A laser scanner on a vehicle's roof tilts between two upright plates. A motor drives it on one side. This part is the free bearing on the other.

- Plate: 15 mm steel with a 44 mm hole on the tilt axis. It can be drilled and tapped around the hole.
- Scanner: 14 kg, with a 40 mm bore 45 mm deep in its side. Its face stands 1 mm from the plate.
- The scanner is put between the plates first, so this part has to enter from outside.
- Motion: ±40° at up to 60° a second.
- Outdoors, with rain, dust and decontamination wash. The running surface cannot be painted.

Four are needed a year.

The load is only half of 14 kg plus jolts, so corrosion decides the material rather than strength. Stainless 316L needs no coating on the running surface. 303 turns more easily from bar, but its sulphur lets it pit where a chlorine wash stays in the gap round the journal, and for four a year the slower turning costs little.

Everything is on one axis, so the part is turned in two chuckings:
- A flange 84 mm across and 10 mm thick lies on the plate's outside.
- A 43.8 mm shoulder fills the 44 mm hole through the plate's thickness. It centres the axle, so the screws carry no side load.
- A 39.9 mm journal goes on into the scanner. It reaches 39 mm into the 45 mm bore and cannot bottom. Its tip is tapered to find the bore.

Two 9 mm holes on a 64 mm circle take M8 screws into the plate. With those out, the axle draws straight outward and frees this side of the scanner.

The part in build123d (millimetres):

```python
"""Stub axle."""

from math import acos, cos, radians, sin, tan
from build123d import *

def polar(radius, angle, about=(0, 0)):
    return about[0] + radius * cos(radians(angle)), about[1] + radius * sin(radians(angle))


def pitch_circle(diameter, count, first=0, about=(0, 0)):
    return [polar(diameter / 2, first + 360 * k / count, about) for k in range(count)]


def rounded_edges(corners, closed=True):
    """Lines through corners (u, v); a third number rounds that corner."""
    points, ends = [Vector(*c[:2]) for c in corners], []
    for k, (p, corner) in enumerate(zip(points, corners)):
        if len(corner) < 3 or not corner[2]:
            ends.append((p, None, p))
            continue
        a, b = (points[k - 1] - p).normalized(), (points[(k + 1) % len(points)] - p).normalized()
        half = acos(a.dot(b)) / 2
        ends.append((p + a * (corner[2] / tan(half)), p + (a + b).normalized() * (corner[2] / sin(half) - corner[2]), p + b * (corner[2] / tan(half))))
    edges = []
    for k, (first, middle, last) in enumerate(ends):
        if middle is not None:
            edges.append(Edge.make_three_point_arc(first, middle, last))
        if closed or k < len(ends) - 1:
            edges.append(Edge.make_line(last, ends[(k + 1) % len(ends)][0]))
    return edges


def outline(*corners, mode=Mode.ADD):
    add(Face(Wire(rounded_edges(corners))), mode=mode)


def drill(diameter, depth, places):
    """Holes down from places (u, v, z), or along the -z of Locations."""
    with Locations(*places):
        Cylinder(diameter / 2, depth, align=(Align.CENTER, Align.CENTER, Align.MAX), mode=Mode.SUBTRACT)


def at_height(points, z):
    return [(*p[:2], z) for p in points]


CLEAR = {3: 3.4, 4: 4.5, 6: 6.6, 8: 9, 10: 11, 12: 13.5, 16: 17.5, 20: 22, 24: 26, 36: 39}
CHEEK = 15
STUB_SCREWS = pitch_circle(64, 2)

with BuildPart() as p:
    with BuildSketch(Plane.XZ):
        outline((0, -55), (19, -55), (19.95, -53), (19.95, -CHEEK), (21.9, -CHEEK), (21.9, 0), (42, 0), (42, 9), (41, 10), (0, 10))
    revolve(axis=Axis.Z)
    drill(CLEAR[8], 10, at_height(STUB_SCREWS, 10))

result = p.part
```
